In a robot joint this shaft joins the motor to the gear at up to 3,030 rpm and 2 N m, and a cable tube of 21 mm diameter, which turns far more slowly, runs through it. Measured from its output end, it carries a 30 mm bore bearing at 0 to 7, the gear's 32 mm bore cam at 8 to 19.5, a 35 mm lip seal at 37.5 to 44.5, a magnet ring (bore 51, length 13) from 53.5, a second 30 mm bearing at 73.5 to 80.5, a brake wheel with its M28 × 1 clamping nut between 91.3 and 99, and a 26 mm bore encoder disc at 99 to 103. Grease lies on the gear side of the seal, and 90 shafts are made a year.

Torque is small, so the neighbours' bores and the order of fitting shape this shaft. It is turned from C45, which can be hardened where the seal runs; that track moves at π × 35 × 3,030 / 60,000 = 5.6 m/s and is ground with the bearing and cam seats.

Diameters fall away from the middle in both directions, so every piece slides on from its own end. A 54 mm collar, 2 wide, stops the magnet ring. Beyond that ring a 32.8 mm step gives the rear bearing its shoulder.

Between the 32 mm cam seat and the 35 mm track a 4 mm long ramp lets the seal's lip climb without being cut.

The bore is 22, which leaves 0.5 all round the cable tube. The thinnest wall, under the encoder disc, is then 2 mm and carries no drive torque. Total length is 103.

CAD program (FreeCAD, mm):

```python
"""Large rotor shaft, in its joint's coordinates: the output end is at z = -63.5, the encoder disc's end at z = 39.5."""

import FreeCAD as App
import Part
from FreeCAD import Vector

JOINT_GAP = 1.5
PRESS = 0.03
BOND = 0.05
STAR_Z = 7.3
DISC_Z = 15
DISC_H = 4
SEAL_RECESS = 2.6
WINDING_GAPS = (0.9, 1.5)


class Module:
    """One size of joint. Its axis is z, with the cap at +z and the output at -z; the branch leaves along +x."""

    def __init__(self, end, flange_t, gear_l, spline_t, bearing, cam_bore, seal, shaft_bore, star_seat, disc_seat,
                 stack, overhang, rotor_bore, wall_t):
        self.spline_t = spline_t
        self.bearing, self.cam_bore, self.seal, self.shaft_bore = bearing, cam_bore, seal, shaft_bore
        self.star_seat, self.disc_seat = star_seat, disc_seat
        self.stack, self.rotor_bore = stack, rotor_bore
        self.out = end + JOINT_GAP  # the next link's collar bears here
        self.face = flange_t - self.out  # the circular spline bears on the output flange here
        self.seat = self.face + gear_l  # the flexspline's brim bears on the housing here
        self.stack_z = self.seat + SEAL_RECESS + WINDING_GAPS[0] + overhang
        self.wall_z = self.stack_z + stack + overhang + WINDING_GAPS[1]
        self.deck = self.wall_z + wall_t  # the back wall's face toward the cap


LARGE = Module(
    end=60.5, flange_t=6, gear_l=37, spline_t=12,
    bearing=(30, 42, 7), cam_bore=32, seal=(35, 47, 7), shaft_bore=22, star_seat=28, disc_seat=26,
    stack=13, overhang=5.5, rotor_bore=51, wall_t=10.5)
SEAL_RAMP = 4


def outline(points):
    """A closed face in the XZ plane; a third number breaks that corner by a chamfer."""
    corners = [Vector(p[0], 0, p[1]) for p in points]
    path = []
    for i, p in enumerate(points):
        corner = corners[i]
        if len(p) > 2:
            for neighbour in (corners[i - 1], corners[(i + 1) % len(corners)]):
                path.append(corner + (neighbour - corner).normalize() * p[2])
        else:
            path.append(corner)
    return Part.Face(Part.makePolygon(path + path[:1]))


def turn(points):
    return outline(points).revolve(Vector(0, 0, 0), Vector(0, 0, 1), 360)


def rotor_shaft_seats(j):
    """The ground diameters: bearings, wave generator and seal track"""
    return j.bearing[0] + 0.01, j.cam_bore + PRESS, j.seal[0]


def rotor_shaft_outline(j):
    """From the output end: bearing, wave generator, seal, magnets, bearing, star wheel and its nut, encoder disc"""
    bore, hub = j.shaft_bore / 2, (j.rotor_bore - BOND) / 2
    journal, cam, seal = (d / 2 for d in rotor_shaft_seats(j))
    start, end = j.face - j.bearing[2] - 0.5, j.deck + DISC_Z + DISC_H
    return [(bore, start), (journal, start, 0.4), (journal, j.face - 0.5), (cam, j.face - 0.5, 0.3), (cam, j.face + j.spline_t), (seal, j.face + j.spline_t + SEAL_RAMP),
            (seal, j.stack_z - 2), (hub + 1.5, j.stack_z - 2), (hub + 1.5, j.stack_z), (hub, j.stack_z), (hub, j.stack_z + j.stack, 0.5),
            (j.bearing[0] / 2 + 1.4, j.stack_z + j.stack), (j.bearing[0] / 2 + 1.4, j.wall_z), (journal, j.wall_z), (journal, j.deck + STAR_Z),
            (j.star_seat / 2, j.deck + STAR_Z), (j.star_seat / 2, j.deck + DISC_Z, 0.5), (j.disc_seat / 2, j.deck + DISC_Z), (j.disc_seat / 2, end, 0.3), (bore, end)]


points = rotor_shaft_outline(LARGE)

result = turn(points)
Part.show(result)
```
